This is the top ring of a floating plate in a polishing head. Heights are from the ring under it.

It holds down a rubber diaphragm, whose bead lies at 79 mm radius and whose web leaves at 84 mm. Twelve M3 screws come from above at 73.5 mm: eleven 30° apart, one at -8° in place of 0°.

Above it, at height 6, is the fixed base, flat from 50 to 69 mm radius. The plate may rise 2.5 mm and must then stop there; vacuum pulls with about 940 N. From 70 to 88 mm a rubber bladder swells down onto the ring at 45 kPa. Air must still reach the space outside the bladder when it does.

A valve seat, 16 mm across, hangs from the base at 58.5 mm radius, 315°, and passes beside the ring. The plate must line up with it. One per head, 400 a year.

With the base at 6 mm and a rise of 2.5 mm, the ring has to be 3.5 mm thick. That is enough to sink the M3 heads flush, so no head stands up into the bladder.

It runs from 57 to 84 mm radius. The inner 12 mm, up to 69 mm, lands on the base: about 4,600 mm² for 940 N, or 0.2 MPa, which won't mark the anodising. The outer part takes the bladder.

A round notch of 18 mm goes round the valve seat with 1 mm to spare. As there is only one, it also shows the fitter which way the plate must go on. The odd screw hole does the same between ring and plate.

Two grooves across the top, 2 mm wide and 1 mm deep, pass air under the swollen bladder. They lie at 15° and 195°, between screws. The bladder is pressed onto their top edges from 70 to 84 mm radius, and square ones would cut into it. So they are chamfered by 0.3 mm, before the ring is anodised.

The ring is turned from 6061, drilled, milled for the notch and the grooves, and anodised.

CAD program (FreeCAD, mm):

```python
"""Upper clamp."""

from math import cos, radians, sin
import FreeCAD as App
import Part
from FreeCAD import Vector


def polar(r, angle):
    return Vector(r * cos(radians(angle)), r * sin(radians(angle)), 0)


def circle(r, n):
    return [polar(r, 360 * k / n) for k in range(n)]


def keyed_circle(r, n):
    """A bolt circle with one hole 8 degrees out of step, so that its pieces fit one way only."""
    return [polar(r, -8), *circle(r, n)[1:]]


CLEAR = {3: 3.4, 4: 4.5, 5: 5.5}
SINK = {3: 6.8, 4: 9}
UPPER_T = 3.5
SLOT_ANGLE = 45
BLADDER_ANGLE = SLOT_ANGLE + 270
VENT_DEPTH = 1
VALVE_R = 58.5
VALVE = polar(VALVE_R, BLADDER_ANGLE)
SEAT_R = 8
PLATE_R = 88
PLATE_CLAMP_R = (68, 84)
KEY_R, KEY_D = 57, 2 * SEAT_R + 2  # the upper clamp's bore, and its notch round the valve seat
PLATE_SCREWS = keyed_circle(73.5, 12)
BLEED_W, BLEED_ANGLE = 2, 15  # centre zone air passes under the bladder
BLEED_CHAMFER = 0.3  # on the grooves' top edges, which the bladder is pressed onto

ORIGIN, Z = Vector(0, 0, 0), Vector(0, 0, 1)


def round_rim(shape, z, radius):
    """Rounds the disc's edge at height z."""
    return shape.makeFillet(radius, [e for e in shape.Edges if abs(e.CenterOfMass.z - z) < 1e-6])


def countersunk(points, size, z):
    """Cutters for 90 degree countersunk holes, down from height z to the underside."""
    r, sink_r = CLEAR[size] / 2, SINK[size] / 2
    depth = sink_r - r
    cutters = []
    for p in points:
        cutters.append(Part.makeCylinder(r, z, p))
        cutters.append(Part.makeCone(r, sink_r, depth, p + Vector(0, 0, z - depth)))
    return cutters


# Clamps the plate diaphragm, takes the bladder's push and is the plate's up stop; its notch keeps a suction hole under the valve
clamp = Part.makeCylinder(PLATE_CLAMP_R[1], UPPER_T)
clamp = round_rim(clamp, 0, 1)
clamp = round_rim(clamp, UPPER_T, 0.6)
# The round parts are turned so that their seams fall where material is cut away
clamp = clamp.rotated(ORIGIN, Z, BLEED_ANGLE)

bore = Part.makeCylinder(KEY_R, UPPER_T).rotated(ORIGIN, Z, BLADDER_ANGLE)
notch = Part.makeCylinder(KEY_D / 2, UPPER_T, VALVE).rotated(VALVE, Z, BLADDER_ANGLE + 180)
clamp = clamp.cut(bore.fuse(notch))

clamp = clamp.cut(countersunk(PLATE_SCREWS, 3, UPPER_T))

# The cutter's flanks open at 45 degrees near the top face, and run on above it
half_w, floor_z, top_z = BLEED_W / 2, UPPER_T - VENT_DEPTH, UPPER_T + VENT_DEPTH
flank_z = UPPER_T - BLEED_CHAMFER
half_top = half_w + top_z - flank_z
section = [
    (-half_w, floor_z), (half_w, floor_z), (half_w, flank_z), (half_top, top_z),
    (-half_top, top_z), (-half_w, flank_z), (-half_w, floor_z),
]
outline = Part.makePolygon([Vector(-1.5 * PLATE_R, y, z) for y, z in section])
bleed = Part.Face(outline).extrude(Vector(3 * PLATE_R, 0, 0))
clamp = clamp.cut(bleed.rotated(ORIGIN, Z, BLEED_ANGLE))

result = clamp
Part.show(result)
```
